In a prosthetic finger a push link joins a servo horn to the finger. The two turn in different planes, so each end of the link must tilt as it turns. This part is the bearing inside the link's eye.

1. Eye: bore 3.0 mm, 1.8 mm thick, 5.6 mm across.
2. An M2 screw passes through the part and draws it against a flat face, of nylon at one end of the link and printed plastic at the other. The screw's head is up to 4 mm across.
3. The eye turns freely and tilts by up to 9 degrees each way.
4. Force along the link: up to 47 N, both ways.
5. Play adds directly to the finger's looseness; keep it small.
6. One hundred a year.

A plain bush would jam when the eye tilts, and a bought rod end is far too big for a 3 mm bore. I turn the bush from brass bar, with a ball formed on its body.

The ball is 2.96 mm across, which leaves 0.04 mm of play in the eye. The body beside it is 2.60 mm. Under load the eye lies 0.02 mm off centre, and its rim meets this body only at about 10 degrees of tilt. A body of 2.66 mm would do for a centred eye, up to about 9.5 degrees, but the rim of a loaded one would meet it at about 8.5 degrees, half a degree short of the 9 needed. It would not jam there, but the rim would then carry the pull in place of the ball. The ball's centre lies 1.65 mm from the seat. In a total length of 3.0 mm this leaves 0.45 mm between the eye and the flange, and as much on the screw's side.

The flange, 4 mm across and 0.3 mm thick, keeps the screw from levering in soft plastic. The pull of 47 N at 1.65 mm is balanced by about 39 N of clamping at the flange's 2 mm radius. The bore is 2.05 mm for the M2 screw.

CAD program (FreeCAD, mm):

```python
"""Ball bush."""

import FreeCAD as App
import Part
from FreeCAD import Vector

PIVOT = 2.05  # bore, slips over the M2 screw that clamps the bush
BODY_D = 2.6  # clears the rim of a loaded eye at 9 degrees of tilt
BALL_EYE = 3
BUSH_PLAY = 0.04
FLANGE_D = 4
FLANGE_T = 0.3
BALL_BUSH = 3
BALL_AT = (FLANGE_T + BALL_BUSH) / 2
BUSH_R, BALL_R = BODY_D / 2, (BALL_EYE - BUSH_PLAY) / 2
length = BALL_BUSH
ball = True

part = Part.makeCylinder(FLANGE_D / 2, FLANGE_T)
part = part.fuse(Part.makeCylinder(BUSH_R, length))
if ball:
    part = part.fuse(Part.makeSphere(BALL_R, Vector(0, 0, BALL_AT), Vector(0, 0, 1), -45, 45, 360))
part = part.cut(Part.makeCylinder(PIVOT / 2, length + 2, Vector(0, 0, -1)))

result = part.removeSplitter()
Part.show(result)
```
